Please design the nut that clamps the front bearings' inner rings on a spindle shaft and helps to keep dust out of them. It turns with the shaft at up to 18,000 rpm.

All distances run forward from the front face of the first inner ring. That face is 35 mm inside and 44 mm outside. The outer ring, 53 mm inside, lies level with it and stands still. The shaft has an M35 x 1 thread from 2 to 11 mm. A fixed bore of 50.6 mm surrounds the nut, with a 53.6 mm recess from 1.5 to 3.5 mm, and a fixed wall closes the space at 12 mm. Eight 1.2 mm holes blow clean air through the bore at 8.3 mm.

A push on the cutter, together with the rear preload springs, puts 480 N on the nut. It is tightened from the front before the wall is fitted, and must come off for bearing changes. Yearly need: 2,000.

No rubbing seal is asked for, so the nut's rim does the sealing. At 50 mm outside it leaves a 0.3 mm gap in the fixed bore. Two grooves, 2 mm wide and 1 mm deep, break that gap into a labyrinth. The front one lies under the air holes and spreads the air round the nut; the rear one overlaps the recess in the bore.

The nut is 11 mm long, which leaves 1 mm to the wall. Its rear end tapers to 43 mm, so it presses only on the inner ring and stays clear of the outer.

It is turned and threaded from 42CrMo4, blackened, and ground on the clamping face, because a face out of square would bend the shaft. Stress is low: the rim moves at 47 m/s, and 7,850 x 47² is 17 MPa.

Four 3 mm holes in the front face take a pin spanner, and their even spacing keeps the balance. Locking compound holds the thread and still lets the nut be unscrewed.

The model, in OpenSCAD:

```openscad
// Front locknut. z runs rearward from its front face;
// the clamping face, at z = 11, meets the first inner ring.

$fn = 96;

SQUARE = [0:90:359];
EDGE = 0.3;
BORE_EDGE = 0.2;
FRONT_D = 35;  // 7007C
FRONT_INNER = 44;
FRONT_LOCK_D = 50;
FRONT_LOCK_L = 11;
GROOVE_D = FRONT_LOCK_D - 2;
GROOVE_WIDTH = 2;
GROOVES = [2, 6.5];
HOLE_CIRCLE = 42;
HOLE_D = 3;
HOLE_DEPTH = 4;
eps = 0.01;


module half_section() {
    outside = FRONT_LOCK_D / 2;
    bore = FRONT_D / 2;
    difference() {
        polygon([
            [outside - EDGE, 0],
            [outside, EDGE],
            [outside, FRONT_LOCK_L - 1],
            [(FRONT_INNER - 1) / 2, FRONT_LOCK_L],
            [bore + BORE_EDGE, FRONT_LOCK_L],
            [bore, FRONT_LOCK_L - BORE_EDGE],
            [bore, BORE_EDGE],
            [bore + BORE_EDGE, 0]
        ]);
        for (z = GROOVES)
            translate([GROOVE_D / 2, z])
                square([(FRONT_LOCK_D - GROOVE_D) / 2 + 1, GROOVE_WIDTH]);
    }
}


module drill() {
    for (a = SQUARE)
        rotate([0, 0, a])
            translate([HOLE_CIRCLE / 2, 0, -eps])
                cylinder(d = HOLE_D, h = HOLE_DEPTH + eps);
}


difference() {
    rotate_extrude() half_section();
    drill();
}
```
